The spray gun's bracket bolts to this part, the last one on the painting arm. Its front follows ISO 9409-1-31.5-4-M5: 40 h8 outside, 20 H7 recess, four M5 threads and a 5 mm dowel hole on a 31.5 mm circle.

Behind, it sits on a reducer's output, which is the datum: a 7 mm centre bore, six M3 threads on a 13 mm circle, and two 4 mm dowel holes, 5 mm deep, on a 30 mm circle. The tool face lies 18 mm in front. A rubber lip seal runs on the outside between 6.5 and 11.5 mm. At 3 mm, a 3 mm gauge pin must find the zero position from the side.

Peak torque is 16 N m, and 5 kg hangs 50 mm in front of the tool face. Expect wet paint, thinner and frequent tool changes. 200 a year.

A seal lip rubs on the outside, and threads are used often in wet paint. Stainless steel 303 stands the paint without a coating that could wear. For the lip it is soft, about 20 HRC where seal makers ask for 45, but at one turn a second the lip runs at only 0.13 m/s. Pigment can still groove it, so the track is checked at each change of the seal, and a grooved flange is replaced. The body is turned, 39.98 mm across and 18 mm long, and the hole patterns follow on the mill.

The reducer leaves only a 13 mm screw circle. Torque on those screws would be 16 / (6 × 0.0065) = 410 N each, with little lever. Two 4 mm dowels on the 30 mm circle carry it instead, with 16 / (2 × 0.015) = 530 N each, and the screws only clamp. The load tilts the joint by 49 N × 68 mm = 3.3 N m.

A 2 mm spigot centres the flange in the 7 mm bore. The recess is 10 mm deep: the M3 heads take 3 mm at its floor and 7 mm stay free for the tool's spigot. The M5 threads are 9 mm deep and blind, so no paint gets behind. The gauge pin has a blind hole, 4 mm deep.

The model, in CadQuery:

```python
"""Tool flange. ISO 9409-1-31.5-4-M5."""

import math
import cadquery as cq

WRIST = 103
PLAY = 0.04  # off a pilot's diameter
LEAD = 0.5  # lead-in chamfer
PITCH = {2.5: 0.45, 3: 0.5, 4: 0.7, 5: 0.8, 8: 1.25, 16: 2}
TAP_DRILL = {2.5: 2.05, 3: 2.5, 4: 3.3, 5: 4.2, 8: 6.8, 16: 14}
CLEAR = {2.5: 2.9, 3: 3.4, 4: 4.5, 5: 5.5, 10: 11}
ZERO_PIN, ZERO_DEPTH = 3, 4  # at an axis's zero a gauge pin goes through the one link into the other
DOWEL = (4, 10)  # ISO 2338

R6_THICK, R6_OUT_PCD, R6_OUT_COUNT = 25, 13, 6  # flat cup type; its output face is this program's z = 0
R6_PILOT = 7
R6_DOWEL_PCD = 30
J6_BACK = 60
J6_ZERO = 3
FLANGE_D, FLANGE_PCD, FLANGE_RECESS, FLANGE_RECESS_DEPTH, FLANGE_DOWEL = 40, 31.5, 20, 10, 5


def point_of(d):
    """Length of a 118 degree drill point."""
    return d / 2 / math.tan(math.radians(59))


def blind_hole(d, depth, core_d, drilled_depth):
    """Cutter for a blind thread or reamed hole, its mouth at the origin and open toward +Z."""
    return (
        cq.Workplane("XZ")
        .polyline([
            (0, 0),
            (0, -drilled_depth - point_of(core_d)),
            (core_d / 2, -drilled_depth),
            (core_d / 2, -depth),
            (d / 2, -depth),
            (d / 2, 0),
        ])
        .close()
        .revolve(360, (0, 0, 0), (0, 1, 0))
        .val()
    )


def tapped(d, depth):
    return blind_hole(d, depth, TAP_DRILL[d], depth + 3 * PITCH[d])


def reamed(d, depth):
    return blind_hole(d, depth, d - 0.2, depth + 1)


def place(spots, tool):
    """Copies of a cutter at the points of a workplane."""
    return spots.eachpoint(lambda loc: tool.moved(loc), useLocalCoordinates=True)


FLANGE_THICK = WRIST - J6_BACK - R6_THICK
floor = FLANGE_THICK - FLANGE_RECESS_DEPTH
pilot_r = (R6_PILOT - PLAY) / 2
flange_r = (FLANGE_D - 0.02) / 2
recess_r = FLANGE_RECESS / 2

flange = (
    cq.Workplane("XZ")
    .polyline([
        (0, -2),
        (pilot_r - 0.3, -2),
        (pilot_r, -2 + 0.3),
        (pilot_r, 0),
        (flange_r - LEAD, 0),
        (flange_r, LEAD),
        (flange_r, FLANGE_THICK - LEAD),
        (flange_r - LEAD, FLANGE_THICK),
        (recess_r + LEAD, FLANGE_THICK),
        (recess_r, FLANGE_THICK - LEAD),
        (recess_r, floor),
        (0, floor),
    ])
    .close()
    .revolve(360, (0, 0, 0), (0, 1, 0))
)

top = cq.Plane(origin=(0, 0, FLANGE_THICK), xDir=(1, 0, 0), normal=(0, 0, 1))
bottom = cq.Plane(origin=(0, 0, 0), xDir=(1, 0, 0), normal=(0, 0, -1))
side = cq.Plane(origin=(FLANGE_D / 2, 0, J6_ZERO), xDir=(0, 1, 0), normal=(1, 0, 0))

flange_holes = (
    cq.Workplane("XY", origin=(0, 0, -1))
    .polarArray(R6_OUT_PCD / 2, 180 / R6_OUT_COUNT, 360, R6_OUT_COUNT)
    .circle(CLEAR[3] / 2)
    .extrude(floor + 2)
)
flange_threads = place(cq.Workplane(top).polarArray(FLANGE_PCD / 2, 45, 360, 4), tapped(5, 9))
flange_dowel = place(cq.Workplane(top).pushPoints([(0, FLANGE_PCD / 2)]), reamed(FLANGE_DOWEL, 6))
drive_dowels = place(  # they carry J6's torque
    cq.Workplane(bottom).pushPoints([(0, R6_DOWEL_PCD / 2), (0, -R6_DOWEL_PCD / 2)]),
    reamed(DOWEL[0], DOWEL[1] / 2 + 0.5),
)
flange_zero = place(cq.Workplane(side).pushPoints([(0, 0)]), reamed(ZERO_PIN, ZERO_DEPTH))

result = (
    flange
    .cut(flange_holes)
    .cut(flange_threads)
    .cut(flange_dowel)
    .cut(drive_dowels)
    .cut(flange_zero)
)
```
